Compressed air, blown from below, helps to heat the glass in a furnace at 700 C. We need the manifold that feeds the four lower jet pipes.

Its own axis lies across the furnace; positions count from the furnace's middle.

- Jet pipes: 20 outside, leaving horizontally toward the exit at ±247.5 and ±577.5. Their ends stop 6 short of the manifold's axis. Each has 24 jets of 1 mm.
- Riser: 21.3 outside, 14.9 bore, coming up from below at 45 to the right, looking toward the exit. It too stops 6 short of the axis.
- Room: 105 along the furnace, between end wall and heater covers, and 1,626 across.

Supply pressure is 6 bar at most. All jets should blow alike. Everything is joined for good, since nobody can reach a fitting in there. One a line, so 20 a year.

Even jets need a manifold with hardly any pressure drop. The 96 jets add up to 96 x 0.785 = 75 mm2. A tube of 30 x 2.5 has a bore of 25, or 491 mm2, over six times as much.

The bore also suits the joints. At 6 from the axis it is still 21.9 wide, so the riser of 21.3 just enters. Pipes and riser are set into holes of their own size and welded.

Both ends are pressed flat and welded shut, which saves caps and their round seams. The flats are 46 wide and lie level, well within the 105. Overall it is 1,330 long: the outer pipes stand on full round tube, 21 before the taper begins, and the ends are free to grow.

Hot air at 700 C would scale plain steel, and the flakes would block 1 mm jets, so it is stainless 310. At 6 bar the plain tube bears 0.6 x 25 / 5 = 3 N/mm2, little enough for this heat.

The pressed ends as drawn are too weak. Where the tapers run into the flats, their walls are almost flat and 40 wide, and bend with up to 0.6 x 40² / (2 x 2.5²) = 77 N/mm2. The seam and the taper's curve take some of that, but even half is too much: at 700 C, 310 bears only about 20 for years. Before it is made, the tube must stay round to both ends, each shut by a disc of 310, 25 x 5, set in and welded round. That bears 0.75 x 0.6 x 12.5² / 5² = 3 N/mm2.

CAD program (FreeCAD, mm):

```python
"""Lower header, drawn upside down: the riser enters from +z, the jet pipes leave toward +y. x = 0 is the furnace's middle."""

import math
import FreeCAD as App
import Part
from FreeCAD import Vector

HEATER_PITCH = 165
JET_PIPE_D = 20
HEADER = (30, 2.5)
HEADER_X = 1965
HEADER_HALF = 665
PINCH = 20  # length of a tube's end that is pressed flat and welded shut
JET_PIPES_Y = [(k + 0.5) * HEATER_PITCH for k in range(-4, 4)]
LOWER_PIPES_Y = [JET_PIPES_Y[k] for k in (0, 2, 5, 7)]
RISER_AT = (-HEADER_X, 45)
RISER_D = 21.3
X, Y, Z = Vector(1, 0, 0), Vector(0, 1, 0), Vector(0, 0, 1)
SIDES = (-1, 1)


def round_edges(x, r, angles):
    """A circle across x, split at the angles (from +y towards +z)."""
    def at(angle):
        return Vector(x, r * math.cos(angle), r * math.sin(angle))

    return [Part.Arc(at(a), at((a + b) / 2), at(b)).toShape()
            for a, b in zip(angles, angles[1:])]


def slot_edges(x, wide, r):
    """A slot across x, long in y, from its corner at +y, +z."""
    y = wide / 2 - r
    a, b, c, d = (Vector(x, *p) for p in ((y, r), (-y, r), (-y, -r), (y, -r)))
    return [
        Part.LineSegment(a, b).toShape(),
        Part.Arc(b, Vector(x, -wide / 2, 0), c).toShape(),
        Part.LineSegment(c, d).toShape(),
        Part.Arc(d, Vector(x, wide / 2, 0), a).toShape(),
    ]


def pinched_tube(d, wall, x, shut):
    """A tube along x; the ends named in shut (-1, 1) are pressed flat. Their tapers, hollow in truth, are drawn solid."""
    wide, taper = math.pi * (d - wall) / 2 + wall, 1.2 * d
    start, end = (place - s * (PINCH + taper) * (s in shut) for s, place in zip(SIDES, x))
    tube = Part.makeCylinder(d / 2, end - start, Vector(start, 0, 0), X)
    # the round is split in line with the slot's corners, but for the first, which runs to +y
    lean = math.atan2(wall, wide / 2 - wall)
    angles = [0, math.pi - lean, math.pi + lean, 2 * math.pi - lean, 2 * math.pi]
    parts = []
    for s, root in zip(SIDES, (start, end)):
        if s in shut:
            round_ = round_edges(root, d / 2, angles)
            flat = slot_edges(root + s * taper, wide, wall)
            flat_face = Part.Face(Part.Wire(flat))
            faces = [Part.makeRuledSurface(a, b) for a, b in zip(round_, flat)]
            faces += [Part.Face(Part.Wire(round_)), flat_face]
            parts.append(Part.makeSolid(Part.makeShell(faces)))
            parts.append(flat_face.extrude(X * (s * PINCH)))
    if parts:
        tube = tube.multiFuse(parts).removeSplitter()
    return tube.cut(Part.makeCylinder(d / 2 - wall, end - start, Vector(start, 0, 0), X))


pipes = LOWER_PIPES_Y

piece = pinched_tube(*HEADER, (-HEADER_HALF, HEADER_HALF), SIDES)
for y in pipes:
    piece = piece.cut(Part.makeCylinder(JET_PIPE_D / 2, HEADER[0], Vector(y, 0, 0), Y))
piece = piece.cut(Part.makeCylinder(RISER_D / 2, HEADER[0], Vector(-RISER_AT[1], 0, 0), Z))

result = piece.removeSplitter()
Part.show(result)
```
